At each end of a servo motor's magnet rotor sits a ring from which metal is drilled away to balance it, so 6,000 are needed a year. It fits a 36 mm seat on a steel shaft, against the end of a 192 mm core whose magnets measure 71 mm across; the front one fills the 6 mm between the core and a collar of the shaft. The finished rotor must pass through a 73 mm stator bore with 0.5 mm to spare all round; the ring has to stay tight at 3,000 rpm on a shaft well above 100 °C, and must not short the magnets' flux at their ends.

Steel would bridge the flux from pole to pole at the magnets' ends. Brass doesn't, it is heavy enough to balance with, and it drills cleanly. The ring is turned from tube, which wastes little metal.

It is 71 mm across, level with the magnets, so it passes the stator's bore wherever the rotor does. At 6 mm thick it takes drilled holes from its face: one of 6 mm, 4 mm deep at 30 mm radius, removes about 29 g mm.

The bore is 35.91 mm, 0.09 mm tight on the seat. At 200 °C the ring grows by 36 × 20e-6 × 180 = 0.13 mm and slides on. Brass outgrows steel by only 0.0003 mm per kelvin here, so a shaft 130 K warmer costs 0.04 mm of the grip and leaves 0.05 mm. All four edges are chamfered by 0.5 mm.

The part in FreeCAD (millimetres):

```python
"""Balancing plate."""

import FreeCAD as App
import Part
from FreeCAD import Vector

LEAD = 0.5  # lead-in chamfer
MAGNET_T = 3.4
MAGNET_GLUE = 0.1
CORE_D = 64
CORE_SEAT_D = 36
PLATE_FIT = 0.09
MAGNET_BORE = CORE_D + 2 * MAGNET_GLUE
MAGNET_D = MAGNET_BORE + 2 * MAGNET_T
BALANCE_T = 6


def ring(bore, outside, z0, z1):
    base = Vector(0, 0, z0)
    outer = Part.makeCylinder(outside / 2, z1 - z0, base)
    return outer.cut(Part.makeCylinder(bore / 2, z1 - z0, base))


plate = ring(CORE_SEAT_D - PLATE_FIT, MAGNET_D, 0, BALANCE_T)
plate = plate.makeChamfer(LEAD, [e for e in plate.Edges if isinstance(e.Curve, Part.Circle)])

result = plate
Part.show(result)
```
